This is a lengthwise beam in the welded frame of a 5 t transfer cart, left of the battery as seen from in front of the cart. It runs 1,736 mm, from the front skirt to a cross member at the rear. Measure everything from its front end, its outer face and the deck's underside, to which it is welded.

The battery tray bolts up against its underside, 160 mm below the deck, with three M8 bolts at 726, 966 and 1,206 mm, 35 mm in from the outer face. Two vent ducts of 48.3 mm outside diameter cross it at 916 and 1,256 mm, centred 42 mm below the deck. Cross beams butt flat against its outer face, and bulkheads are welded to its inner side.

Worst load: 30 kN spread over a metre, midway between supports at 576 mm and the rear end, times 1.5 for crane impact. Sixty a year.

A stock channel suits this beam: a flat back for the cross beams, an open side for the bulkheads, and a flange for the tray bolts. The deck and the tray set the depth at 160 mm. I take a cold-formed 160 x 65 x 8 in S235, sawn to 1,736 mm and drilled.

Over the 1,160 mm span the load gives 30 / 8 x (2 x 1.16 - 1) = 5.0 kN m, or 7.4 with impact. On a section modulus of 93,000 mm³, which allows for the corners' inside radius of 10 mm, that is 80 MPa.

The 49 mm duct holes take about 10% off the section's stiffness and shift its neutral axis, so the stress at the rear one rises to about 96 MPa. They give the ducts 0.7 mm of play for welding.

The 8 mm flange is thick enough to tap M8 directly, so the tray needs no nuts inside the channel.

CAD program (build123d, mm):

```python
"""Left inner beam. The origin lies on its outer face, halfway along and halfway up;
the front end is toward -X, the deck toward +Y and the battery toward +Z."""

from build123d import *

SIDES = (-1, 1)
DECK_L = 2200
DECK_Z = 470
PLATE_T = 8
OVERHANG = 10
SKIRT_T = 4
TOP = DECK_Z - PLATE_T
BODY_Y = DECK_L / 2 - OVERHANG
IN_Y = BODY_Y - SKIRT_T
HATCH_Y = -120
VENT_HOLE = 49
VENT_Y = 170
VENT_Z = 420
BEAM_H, BEAM_B, BEAM_T = 160, 65, 8  # cold-formed channel to EN 10162, with parallel flanges; drawn without its corner radii, which are 10 inside
BEAM_Z = TOP - BEAM_H / 2
INNER_X = 375
CASTER_Y = 840
ROCKER_BAY = 190
INNER_L = IN_Y + CASTER_Y - ROCKER_BAY
INNER_Y = INNER_L / 2 - IN_Y
TRAY_BOLT_X, TRAY_BOLT_YS = 340, (-240, 0, 240)


def corners(span, centre=(0, 0)):
    """A pattern of four holes, or of two where one span is 0."""
    return sorted({(centre[0] + a * span[0] / 2, centre[1] + b * span[1] / 2) for a in SIDES for b in SIDES})


def make_channel(length, size=(BEAM_H, BEAM_B, BEAM_T), web_holes=(), flange_taps=()):
    """A channel along X with its back on z = 0; web_holes: (x, y, d); flange_taps: M8 in the flange at -y."""
    h, b, t = size
    with BuildPart() as channel:
        with BuildSketch(Plane.YZ):
            Rectangle(h, b, align=(Align.CENTER, Align.MIN))
            with Locations((0, t)):
                Rectangle(h - 2 * t, b, align=(Align.CENTER, Align.MIN), mode=Mode.SUBTRACT)
        extrude(amount=length / 2, both=True)
        for x, y, d in web_holes:
            with Locations((x, y, t)):
                Hole(d / 2, t)
        for x in flange_taps:
            with Locations(Plane((x, -h / 2, INNER_X - TRAY_BOLT_X), z_dir=(0, -1, 0))):
                Hole(8 / 2, t)
    return channel.part


def tray_taps(side):
    return [-side * (HATCH_Y + y - INNER_Y) for y in TRAY_BOLT_YS]


INNER_VENTS = {s: corners((2 * VENT_Y, 0), (s * INNER_Y, VENT_Z - BEAM_Z)) for s in SIDES}
side = -1

result = make_channel(INNER_L, web_holes=[(*p, VENT_HOLE) for p in INNER_VENTS[side]], flange_taps=tray_taps(side))
```
